Compressed air enters a vacuum gripper bar through this end closure. The bar's end is 130 mm wide and 70 mm high, with its upper corners rounded to 5 mm and its lower ones to 2 mm; positions are from the middle of its lower edge, seen from outside, first to the right, then up. M6 threads wait at (±57.5, 8) and (±57.5, 62). A 1 mm flat gasket, squeezed to 0.8 mm, lies between. At (30, 37) an ejector inside the bar plugs in with a 16 mm spigot, 6 mm long, sealed by an O-ring. On the same axis outside, a G1/4 elbow with a 7 mm thread brings air at 6 bar. The bar itself is under up to 0.7 bar of vacuum. The closure may add 20 mm to the bar's length, and no screw head may stand out to catch on cartons. 80 a year.

Air port and ejector socket share an axis, and their depths set the thickness: 6 mm for the spigot and 9 mm for the elbow's 7 mm thread make 15 mm. I mill the cap from 6061-T6, the outer face with the port first, then the gasket face with the socket.

The socket is 16 mm across, with a 1 mm chamfer that leads the O-ring in without cutting it. The G1/4 thread opens straight into it, so no cross-drilling is needed.

At 6 bar the air pushes on the socket with 0.6 × 201 mm² = 121 N. The socket lies to one side, so the nearest of the four M6 screws takes about 50 N of it. The screws are there to squeeze the gasket evenly, and a 15 mm plate stays flat between them.

Their heads sink into counterbores 11 mm wide and 6.5 mm deep, so nothing stands out. The outline follows the bar's end, and a 1 mm chamfer takes the sharp edge off the outer face.

CAD program (CadQuery, mm):

```python
"""Supply cap. It lies with its outer face up and its gasket face on z = 0; x and y are the positions on the bar's end, seen from outside."""

import cadquery as cq

SIDES = (-1, 1)
CLEAR = {4: 4.5, 5: 5.5, 6: 6.6, 8: 9, 10: 11, 12: 13.5}  # clearance hole by thread size
G14_D = 13.16  # G1/4 air port

BAR_W = 130
BAR_H = 70
BAR_R, BAR_FOOT_R = 5, 2  # upper and lower edges
CAP_T, CAP_EDGE = 15, 1
CHANNEL_Y = 57.5
CHANNEL_INSET = 8
CAP_SCREWS = [(s * CHANNEL_Y, z) for s in SIDES for z in (CHANNEL_INSET, BAR_H - CHANNEL_INSET)]
CAP_SCREW_HEAD = (11, 6.5)
JET_Y, JET_Z = 30, 37  # axis of air port and ejector
INLET_D = 16
SOCKET_DEEP = 6
SOCKET_LEAD = 1

socket = cq.Workplane("XY").center(JET_Y, JET_Z).circle(INLET_D / 2).extrude(SOCKET_DEEP)

cap = (
    cq.Workplane("XY")
    .box(BAR_W, BAR_H, CAP_T, centered=(True, False, False))
    .edges("|Z and <Y")
    .fillet(BAR_FOOT_R)
    .edges("|Z and >Y")
    .fillet(BAR_R)
    .faces(">Z")
    .edges()
    .chamfer(CAP_EDGE)
    .cut(socket)
)
cap = cap.faces("<Z").edges(cq.selectors.RadiusNthSelector(-1)).chamfer(SOCKET_LEAD)

result = (
    cap.faces(">Z")
    .workplane(origin=(0, 0, CAP_T))
    .pushPoints(CAP_SCREWS)
    .cboreHole(CLEAR[6], *CAP_SCREW_HEAD)
    .faces(">Z")
    .workplane(origin=(0, 0, CAP_T))
    .pushPoints([(JET_Y, JET_Z)])
    .hole(G14_D)
)
```
